The moving half of a robot shoulder's end stop, under the first arm.
- Datum: shoulder axis and the arm's underside. The stop sits 120 mm from the axis.
- The arm is an aluminium casting of about 200 MPa yield strength, 27 mm thick here. A recess of up to 70 mm radially, 60 mm across and 10 mm deep is allowed.
- It meets a fixed, cushioned post whose flanks lie 11.9 mm to each side of its middle at that radius and spread by 8.5° each, away from the axis. The post's foot is 14 mm below the arm, its top 1 mm below.
- Contact must come between 170.5° and 173° of swing each way; the post stands at 180°.
- Nothing else may hang below the arm, as the post passes under it.
- Worst blow: 470 J, from either side. 400 a year.

The blow comes sideways, and screws alone would shear or tip. So the tooth is one piece with a plate that lies in the arm's recess, and the recess wall takes the force. I mill it from 42CrMo4 and harden it.

The plate is 62 x 50 x 8 mm. Its long flank bears on about 52 x 8 = 416 mm² between the R5 corners. At 200 MPa the casting carries 83 kN there. A 470 J blow at that force still crushes the seat by 5 to 6 mm, so the arm needs repair even though the tooth holds.

The tooth is 24 mm long and 12 mm wide, which brings contact at 171.5°. It is 13 mm high and clears the post's foot by 1 mm. Four M8 screws at the plate's corners keep it from tipping. Their heads are countersunk flush, since the post passes 1 mm below.

The tooth would be too weak in ordinary quenched and tempered C45. The 83 kN press about 7 mm from its root, and 83,000 x 7 / (24 x 12² / 6) is about 1000 MPa, where that steel yields near 490 MPa: the tooth would fold before the seat gives way. So the steel is 42CrMo4, hardened through and tempered to 44 to 48 HRC, which yields at about 1200 MPa, and the seat gives way first. The tooth's root has a 1 mm radius, which ends level with the post's top.

The post takes the same 83 kN. Its steel core is 24 mm long and on average 13.6 mm wide, so its root sees some 800 to 900 MPa, and it is C45 with a sharp root. I ask its designer for the same steel, hardness and root radius as the tooth's.

CAD program (build123d, mm):

```python
"""J1 stop, drawn upside down: z = 0 is the arm's underside and z points down; the origin lies 120 mm from the shoulder axis. Steel 42CrMo4, 44 to 48 HRC."""

import math
from build123d import *

CLEAR = {3: 3.4, 4: 4.5, 5: 5.5, 6: 6.6, 8: 9}
STOP_SCREW = 8
J1_DOG = dict(plate=(62, 50, 8), tooth=(24, 12, 13), holes=[(x, y) for x in (-20, 20) for y in (-14.5, 14.5)])
PLATE_CORNER, TOOTH_CORNER, COUNTERSINK = 5, 1.5, 2.24  # a countersink is so many times its thread, ISO 10642
ROOT_R = 1  # round the tooth's root; it ends level with the post's top
DOWN = (Align.CENTER, Align.CENTER, Align.MAX)


def tan(degrees):
    return math.tan(math.radians(degrees))


def sunk(d, depth):
    """A flat-bottomed hole, down from each current location."""
    Cylinder(d / 2, depth, align=DOWN, mode=Mode.SUBTRACT)


def outline(rows, plane=Plane.XY):
    """A face through rows of x, y and corner radius."""
    with BuildSketch() as sketch:
        Polygon(*[r[:2] for r in rows], align=None)
        for x, y, r in rows:
            if r:
                fillet(sketch.vertices().sort_by_distance((x, y, 0))[0], r)
    face = sketch.face()
    return plane * (face if face.normal_at().Z > 0 else -face)


def oblong(w, h, r, x=0, y=0):
    return [(x + a * w / 2, y + b * h / 2, r) for a, b in ((1, -1), (1, 1), (-1, 1), (-1, -1))]


def tooth_rows(tooth, flare=0, ends=0, flanks=0):
    """A tooth's outline, which widens away from the joint; ends and flanks: what is added to it."""
    x, y = tooth[0] / 2 + ends, tooth[1] / 2 + flanks / math.cos(math.radians(flare))
    return [(a * x, b * (y + a * x * tan(flare)), TOOTH_CORNER + ends) for a, b in ((1, -1), (1, 1), (-1, 1), (-1, -1))]


def stop_block(plate, tooth, holes, flare=0, hole=CLEAR[STOP_SCREW]):
    """The plate lies under z = 0, the tooth stands on it; x points away from the joint."""
    with BuildPart() as block:
        extrude(outline(oblong(*plate[:2], PLATE_CORNER)), plate[2], dir=(0, 0, -1))
        extrude(outline(tooth_rows(tooth, flare)), tooth[2])
        with Locations(*holes):
            sunk(hole, plate[2])
    return block.part


with BuildPart() as dog:
    add(stop_block(**J1_DOG))
    length, width, _ = J1_DOG["tooth"]
    level_edges = dog.edges().filter_by_position(Axis.Z, -0.01, 0.01)
    fillet([e for e in level_edges if abs((e @ 0.5).X) < length / 2 + ROOT_R and abs((e @ 0.5).Y) < width / 2 + ROOT_R], ROOT_R)
    with Locations(*J1_DOG["holes"]):
        Cone(0, COUNTERSINK * STOP_SCREW / 2, COUNTERSINK * STOP_SCREW / 2, align=DOWN, mode=Mode.SUBTRACT)

result = dog.part
```
